- Job: carry model pallets on a small forklift. The fork slides on a mast and forms one link of its lifting chain.
- Datum: lower chain pin; −y forward, z up; mm. At its lowest, this pin is 19.3 above the floor.
- Chain: 2 mm pins at z 0 and 11. The link below has a 3.1 tongue; the link above has ears 3.4 apart. Pull 12 N.
- Mast: front face y 2.75, 13.6 wide; edges 0.5 deep, then 45° flanks to a 10.2 neck; groove back y 5.75. Rail usable from z −8.3 to 13.7.
- Robot's front: y 5.25, with a slot 14.6 wide.
- Pallet: 59 wide, 48 deep; openings 7 high from 1.5 above the floor, 20.2 wide, starting 4.5 from centre. A 34 mm crate stands on it.
- Load: 100 g centred at y −36.75. It must not slide off forwards.
- Indoors, 50 a year.

The load's moment must not reach the chain. Two jaws, 21 mm long, hook behind the mast's flanks with 0.1 mm of play and take 0.98 × 36.75 / 21 = 1.7 N at each end. The link between them carries only pull.

The tines are 12 × 3 mm, 30 mm apart, with undersides 15.8 mm below the pin, so 3.5 mm above the floor. That leaves room in the 7 mm opening for droop. With half the load 31 mm from its root, a tine sees 0.49 × 31 / 18 = 0.84 MPa. A 1.5 mm barb near each tip stops the pallet, and the tip's underside is chamfered to ride over the skid. A 57 × 36 mm backrest stops the load if it slides back.

It is filament printed in solid PLA, standing on its tines. These then bend along the layers, and the jaws' sliding faces stand upright. The chain's pull crosses the layers, which its low stress allows.

CAD program (CadQuery, mm):

```python
"""Fork. Backrest and tines, in one with a link of the chain; the origin is that link's lower pin."""

import math
import cadquery as cq

PLAY = 0.25  # sliding faces, a side
FIT = 0.1  # seats, a side
GUIDE_PLAY, LINK_PLAY = 0.1, 0.15  # the greased guides of mast and fork, and a link's tongue between its ears, a side
LEAD_IN = 0.4
PIN_SEAT = 2.1
PIN_FREE = 2.3
PIN_LEAD = 0.3
LENGTH = 120
RISE = 35
MAST_Y, MAST_Z0, MAST_Z1 = -56, 9, 108.5
MAST_W = 13.6
LANE = 6.5
NOSE = 8
RAIL_LAND = 0.5
RAIL_BACK = -3.5
SLOT_X = 7.3
PITCH, LINK_W, TONGUE_W = 10, 9, 3.1
EAR_R, TONGUE_R, WAIST, HORN = 2.75, 2.45, 0.8, 1.9
LINK_PIN = 8
STRAND = 10  # links over the top, and as many under the foot
ANCHOR_Z = 102.5
FORK_PITCH = 11
CHAIN_EYE = 2.6
TINE_Z, TINE_T, TINE_W, TINE_PITCH, TINE_TIP = 73.5, 3, 12, 30, -132
BARB_Y, BARB_H, BARB_FLAT, TIP_T = -126.2, 1.5, 1, 1.8
TIP_LEAD, TIP_RAMP = 0.8, 4  # the underside of each tip rides over a pallet's skid
BACK_Y, BACK_T, BACK_W, BACK_H, BACK_R = -68.4, 2.6, 57, 36, 3
JAW_X, JAW_Z0, JAW_Z1, JAW_HOOK_X, JAW_PLAY, PUNCH_D = 9.3, 82, 103, 5.5, 0.6, 3.2  # two jaws grip the mast's rail
SIDES = (-1, 1)


def block(x0, x1, y0, y1, z0, z1):
    """A box between six faces."""
    box = cq.Workplane("XY").box(abs(x1 - x0), abs(y1 - y0), abs(z1 - z0), centered=False)
    return box.translate((min(x0, x1), min(y0, y1), min(z0, z1)))


def across(x, z=0):
    """The plane at x, drawn in y and z; it looks toward +x."""
    return cq.Workplane("YZ", origin=(x, 0, z))


def lead_in(diameter, x, z, size=PIN_LEAD):
    """The countersink of a hole at z whose mouth lies at x, and which runs on toward -x."""
    return cq.Solid.makeCone(diameter / 2 + size, diameter / 2 - size, 2 * size, cq.Vector(x, 0, z), cq.Vector(-1, 0, 0))


def wrap(start, way, rise=RISE):
    """The pins (y, z) of one strand, which leaves start upward (1) or downward (-1) and lies taut on the mast."""
    noses = [(MAST_Y + s * LANE * math.cos(math.radians(a)), z + rise + s * NOSE * math.sin(math.radians(a))) for s, z in ((1, MAST_Z1 - NOSE), (-1, MAST_Z0 + NOSE)) for a in range(181)]

    def touches(y, z, heading):
        c, s = math.cos(heading), math.sin(heading)
        end = (y + PITCH * c, z + PITCH * s)
        on_lane = noses[-1][1] <= end[1] <= noses[0][1] and abs(end[0] - MAST_Y) < LANE + EAR_R
        return on_lane or any(math.dist(p, end) < EAR_R or 0 < (p[0] - y) * c + (p[1] - z) * s < PITCH and abs((p[1] - z) * c - (p[0] - y) * s) < EAR_R - WAIST for p in noses)

    pins, heading = [start], way * math.pi / 2
    for _ in range(STRAND):  # each link swings in until it lies on the mast
        y, z = pins[-1]
        heading -= 0.3
        for swing in (0.1 ** k for k in range(1, 7)):
            while not touches(y, z, heading + swing):
                heading += swing
        pins.append((y + PITCH * math.cos(heading), z + PITCH * math.sin(heading)))
    return pins


CHAIN_REAR, CHAIN_FRONT = MAST_Y + LANE + EAR_R, MAST_Y - LANE - EAR_R
UPPER = wrap((CHAIN_REAR, ANCHOR_Z), 1)  # from the anchor over the top to the fork: it carries the load
FORK_Z = round(UPPER[-1][1] - FORK_PITCH, 1)


def knuckle_room(x, z, way):
    """What a neighbour's knuckle sweeps round the pin at z; the neighbour lies above (1) or below (-1)."""
    swing = EAR_R + PLAY
    angle = math.acos(HORN / swing)
    return (
        across(x, z)
        .moveTo(0, -way * swing)
        .threePointArc(
            (-swing * math.sin(angle / 2), -way * swing * math.cos(angle / 2)),
            (-swing * math.sin(angle), -way * HORN),
        )
        .lineTo(-2 * swing, -way * HORN)
        .lineTo(-2 * swing, way * (2 * swing - HORN))
        .lineTo(2 * swing, way * (2 * swing - HORN))
        .lineTo(2 * swing, -way * swing)
        .close()
    )


def pin_room():
    """A pin's blind seat through two ears at the origin, with a lead-in at each."""
    room = across(LINK_W / 2).circle(PIN_SEAT / 2).extrude(-(LINK_PIN + FIT))
    for x in (LINK_W / 2, -TONGUE_W / 2 - LINK_PLAY):
        room = room.union(cq.Workplane(obj=lead_in(PIN_SEAT, x, 0)))
    return room


def link_body(pitch, width):
    """Ears at the origin, a tongue at z = pitch; +y, which is relieved, faces the mast."""
    relief = EAR_R - WAIST
    body = (
        across(0)
        .moveTo(-EAR_R, 0)
        .threePointArc((0, -EAR_R), (relief, math.sqrt(EAR_R**2 - relief**2)))
        .lineTo(relief, pitch - math.sqrt(TONGUE_R**2 - relief**2))
        .threePointArc((0, pitch + TONGUE_R), (-math.sqrt(TONGUE_R**2 - HORN**2), pitch - HORN))
        .lineTo(-EAR_R, pitch - HORN)
        .close()
        .extrude(width / 2, both=True)
    )
    body = body.cut(knuckle_room(0, 0, -1).extrude(TONGUE_W / 2 + LINK_PLAY, both=True))
    body = body.cut(pin_room())
    for s in SIDES:
        body = body.cut(knuckle_room(s * TONGUE_W / 2, pitch, 1).extrude(s * LINK_W))
    return body.cut(cq.Workplane(obj=lead_in(PIN_FREE, TONGUE_W / 2, pitch)))


back, z = BACK_Y - CHAIN_FRONT, TINE_Z - FORK_Z
tip, barb = TINE_TIP - CHAIN_FRONT, BARB_Y - CHAIN_FRONT
root = back - BACK_T
top = z + TINE_T
part = block(-BACK_W / 2, BACK_W / 2, root, back, z, z + BACK_H).edges("|Y and >Z").fillet(BACK_R)

tine = [(back, z), (back, top + BACK_R), (root, top + BACK_R), (root - BACK_R, top),
        (barb, top), (barb, top + BARB_H), (barb - BARB_FLAT, top + BARB_H), (tip, z + TIP_T), (tip, z + TIP_LEAD), (tip + TIP_RAMP, z)]
for s in SIDES:
    part = part.union(across(s * TINE_PITCH / 2).polyline(tine).close().extrude(TINE_W / 2, both=True))

# its link of the chain, and beside it the two jaws that hook behind the mast's rail
inner, face = LINK_W / 2 + PLAY, EAR_R - GUIDE_PLAY
part = part.union(link_body(FORK_PITCH, 2 * inner).intersect(block(-BACK_W, BACK_W, back, face, -PITCH, 2 * PITCH)))
part = part.union(block(-inner, inner, back, -EAR_R + WAIST, HORN + LEAD_IN, FORK_PITCH - EAR_R - PLAY))
for s in SIDES:
    part = part.union(block(s * (TONGUE_W / 2 + LINK_PLAY), s * inner, back, -EAR_R + WAIST, -1, HORN + LEAD_IN))

flank, hook, shoulder = MAST_W / 2 + GUIDE_PLAY, EAR_R + LANE + RAIL_BACK - PLAY, -LENGTH / 2 - JAW_PLAY - CHAIN_FRONT
slope = lambda x: EAR_R + RAIL_LAND + MAST_W / 2 - x + GUIDE_PLAY * math.sqrt(2)
jaw = [(inner, back), (JAW_X, back), (JAW_X, shoulder), (SLOT_X, shoulder), (SLOT_X + shoulder - hook, hook),
       (JAW_HOOK_X, hook), (JAW_HOOK_X, slope(JAW_HOOK_X)), (flank, slope(flank)), (flank, face), (inner, face)]
for s in SIDES:
    part = part.union(
        cq.Workplane("XY", origin=(0, 0, JAW_Z0 - FORK_Z))
        .polyline([(s * x, y) for x, y in jaw])
        .close()
        .extrude(JAW_Z1 - JAW_Z0)
    )

# ways for two pins and their punch
part = part.cut(across(LINK_W / 2).pushPoints([(0, 0), (0, FORK_PITCH)]).circle(PUNCH_D / 2).extrude(JAW_X))
part = part.cut(across(0, FORK_PITCH).circle(CHAIN_EYE / 2).extrude(TONGUE_W / 2, both=True))

result = part
```
